- Hides a ring of screws on a robot arm's largest joints, and keeps dust and splashes out of the seam beside them.
- It sits on a cast neck 145 mm in diameter and 18 mm wide, between a shoulder 148 mm across and the next link.
- Twenty countersunk M6 heads lie just under the neck's surface, 9 mm from its end.
- The next link's face stands 0.5 mm off the neck's end. It is flat from 143.1 to 148 mm diameter, and turns at up to 120°/s on two of the three joints.
- Gear grease and cutting oil may reach it.
- It must come off and go back by hand for service. 2,400 a year.

A part that is stretched on by hand, needs no fastener and resists oil points to nitrile rubber, pressed in a mould.

In place, the band is 18 mm wide and fills the neck, so the shoulder on one side and the next link on the other hold it captive. It is drawn as it is moulded, smaller than it sits: 142 mm inside and 145 mm outside, with a wall of 1.5 mm. Stretched by 2.1%, it grips, covers the screw heads and lies flush with both castings at 148 mm. An inside of 144.4 mm, 0.6 mm under the neck, would be a stretch of only 0.4%, which the moulding's tolerance can use up, and a wall of 1.8 mm would stand 0.3 mm proud, since the neck is 1.5 mm deep. The stretch narrows the band by about 0.2 mm, so it is moulded 18.2 mm wide behind the lip.

One end carries a lip that bridges the gap. It tapers from 1.1 mm at the root to 0.35 mm at the tip. It reaches 0.8 mm across a 0.5 mm gap and so presses by 0.3 mm. It is too short to bend, so it is squeezed, and the 18 mm of band behind it takes up most of the 0.3 mm. With rubber of about 4 MPa modulus, that presses the lip on with only about 0.1 N per millimetre of its length. The stretch carries the tip from 142.8 to 145.8 mm diameter, where it runs 1.1 mm inside the casting's edge, on the flat of the face. At 120°/s it rubs at only 0.15 m/s, which a greased lip can bear.

The part in CadQuery (millimetres):

```python
"""Large band."""

import cadquery as cq

SEAM = 0.5  # gap between a port and the link that it carries


class Port:
    """A bored neck that takes a spigot. A ring of countersunk radial screws holds it, and a rubber band hides them."""

    def __init__(self, radius, band, skin):
        self.radius = radius  # over the band
        self.band = band  # width of the band
        self.skin = skin  # depth of the neck under the band
        self.neck = radius - skin


LARGE_PORT = Port(radius=74, band=18, skin=1.5)
LIP_ROOT, LIP_TIP, LIP_PRESS = 1.1, 0.35, 0.3  # a band's greased lip bridges the seam and presses on the next link
LIP_INSET = 1.1  # it runs so far inside that link's cast edge
BAND_STRETCH = 1.5  # on the radius; the band is moulded 2% under its neck, and drawn as moulded
BAND_NARROWING = 0.2  # the stretch takes this off its width
CHAMFER = 0.4


def band_outline(port):
    """The band as moulded, before it is stretched onto its neck."""
    inner, outer, low = port.neck - BAND_STRETCH, port.radius - BAND_STRETCH, -port.band - BAND_NARROWING
    tip, middle = SEAM + LIP_PRESS, outer - LIP_INSET
    return [
        (inner, low),
        (outer - CHAMFER, low),
        (outer, low + CHAMFER),
        (outer, 0),
        (inner + LIP_ROOT, 0),
        (middle + LIP_TIP / 2, tip),
        (middle - LIP_TIP / 2, tip),
        (inner, 0),
    ]


result = (
    cq.Workplane("XZ")
    .polyline(band_outline(LARGE_PORT))
    .close()
    .revolve(360, (0, 0, 0), (0, 1, 0))
)
```
